The wearer of our exoskeleton stands in safety shoes, up to 105 mm wide, on a tray that passes his weight to load cells. Allow 1 kN on one foot.

Datum: the foot's centre line and the tops of the cells; y runs back from a line 5 mm behind the ankle axis, z up.

- Load cells: M3 from above at x ±22, y −103 and 50.
- Sole plate: 3.5 mm below the cells' tops. The tray mustn't touch it, or the readings are wrong.
- Sole board: in a pocket of the sole plate, x ±28, y −73 to 3, with its upper face 5.4 mm below the cells' tops. Its sockets are 4.2 mm high, which leaves 1.2 mm. The tray mustn't touch them either.
- Gasket: closed-cell foam on the sole plate, round the cells and the board, 84 mm wide and from y −119.5 to 68. The tray squeezes it from 5 to 3.5 mm, and it keeps grit out.
- Two binding straps: M4 at y −100 and −52, z 20.5, with their inner faces at x ±63.
- Heel cup: stands on the tray, with three M4 on a 48 mm radius about y 37, at 35°, 90° and 145° from the x direction.

It works near the floor, in dust and grit. We make 40 a year, and the same piece should fit both feet.

Sheet metal gives the floor and the strap lugs in one piece, so the tray is laser-cut from 5052-H32, which bends well, and then painted.

Thickness follows from the gap below. With 1 kN midway between the cells, 153 mm apart, the 104 mm wide floor at 5 mm sees 88 MPa and sags about 1.0 mm. That clears the sole board's sockets, 1.2 mm below, by 0.2 mm, and a shoe spreads the load, so the floor sags less under a foot. At 4 mm it would sag 1.9 mm, press on the socket nearest the middle and spoil the readings. At 3 mm it would see 245 MPa, above the alloy's yield, and sag 4.6 mm onto the sole plate. A load on the very edge of the heel could still touch, which is to be tested.

The floor is 247 mm long with well-rounded ends. Four lugs, 26 mm wide, bend up to 30 mm at an inside radius of 5 mm. Their outer faces are at x ±63 for the straps, and 116 mm remains between them for the shoe.

The cells' screws are countersunk, so nothing stands up under the foot. They are M3 x 10, which reach 5 mm into the cells. Straps and heel cup screw into M4 threads in the 5 mm sheet. The tray is symmetrical about its centre line, so it fits either foot.

The model, in OpenSCAD:

```openscad
// Foot tray.

$fn = 96;

SUNK_HEAD = 2.24;
SCREW = 3;
CLEAR = 3.4;
TREAD_T = 5;
SOLE_FLOOR = 3.5;
CELL = [24, 8];
TRAY_T = 5;  // at 4 the floor would sag onto the sole board's sockets
POCKET_Z = TREAD_T + SOLE_FLOOR;
TRAY_Z = POCKET_Z + CELL[1];
FOOT_W = 126;
TOE_Y = -153;
HEEL_Y = 100;
CELLS = [for (x = [-22, 22], y = [-103, 50]) [x, y]];
TAB_W = 26;
TAB_H = 30;
TAB_R = 5;
TRAY_BEND = 5;
BINDING_Z = 37;
BINDINGS = [-100, -52];  // y of toe and instep
HEEL_SCREWS = [for (a = [35, 90, 145]) [48 * cos(a), HEEL_Y - FOOT_W / 2 + 48 * sin(a)]];
TRAY_HALF = FOOT_W / 2 - TRAY_T - TRAY_BEND - 1;
eps = 0.01;

module window(u0, u1, v0, v1, radius) {
    offset(r = radius, $fn = 360)
        translate([u0 + radius, v0 + radius])
            square([u1 - u0 - 2 * radius, v1 - v0 - 2 * radius]);
}

// The middle of the bends, grown to either face of the strip.
module bend_core(radius) {
    half = FOOT_W / 2 - TRAY_T - TRAY_BEND;
    offset(r = radius)
        translate([-half, TRAY_T + TRAY_BEND])
            square([2 * half, TAB_H]);
}

// A strip across the tray, bent up into a tab at each end.
module tabs() {
    intersection() {
        rotate([90, 0, 0])
            linear_extrude(TAB_W + 2, center = true)
                difference() {
                    bend_core(TRAY_BEND + TRAY_T);
                    bend_core(TRAY_BEND);
                }
        rotate([90, 0, 90])
            linear_extrude(FOOT_W + 2, center = true)
                hull() {
                    translate([-TAB_W / 2, -1])
                        square([TAB_W, 2]);
                    for (side = [-1, 1])
                        translate([side * (TAB_W / 2 - TAB_R), TAB_H - TAB_R])
                            circle(TAB_R);
                }
    }
}

module drilled(d, depth) {
    translate([0, 0, -depth - eps])
        cylinder(d = d, h = depth + 2 * eps);
}

module countersunk(size, clear, depth) {
    head = SUNK_HEAD * size;
    rotate_extrude()
        polygon([
            [0, eps], [head / 2, eps], [head / 2, 0],
            [clear / 2, (clear - head) / 2], [clear / 2, -depth - eps], [0, -depth - eps]
        ]);
}

difference() {
    union() {
        linear_extrude(TRAY_T)
            window(-TRAY_HALF, TRAY_HALF, TOE_Y + 3, HEEL_Y - 3, TRAY_HALF - 2);
        for (y = BINDINGS)
            translate([0, y, 0])
                tabs();
    }
    for (y = BINDINGS)
        translate([FOOT_W / 2, y, BINDING_Z - TRAY_Z])
            rotate([0, 90, 0])
                drilled(4, FOOT_W);
    for (p = CELLS)
        translate([p[0], p[1], TRAY_T])
            countersunk(SCREW, CLEAR, TRAY_T);
    for (p = HEEL_SCREWS)
        translate([p[0], p[1], TRAY_T])
            drilled(4, TRAY_T);
}
```
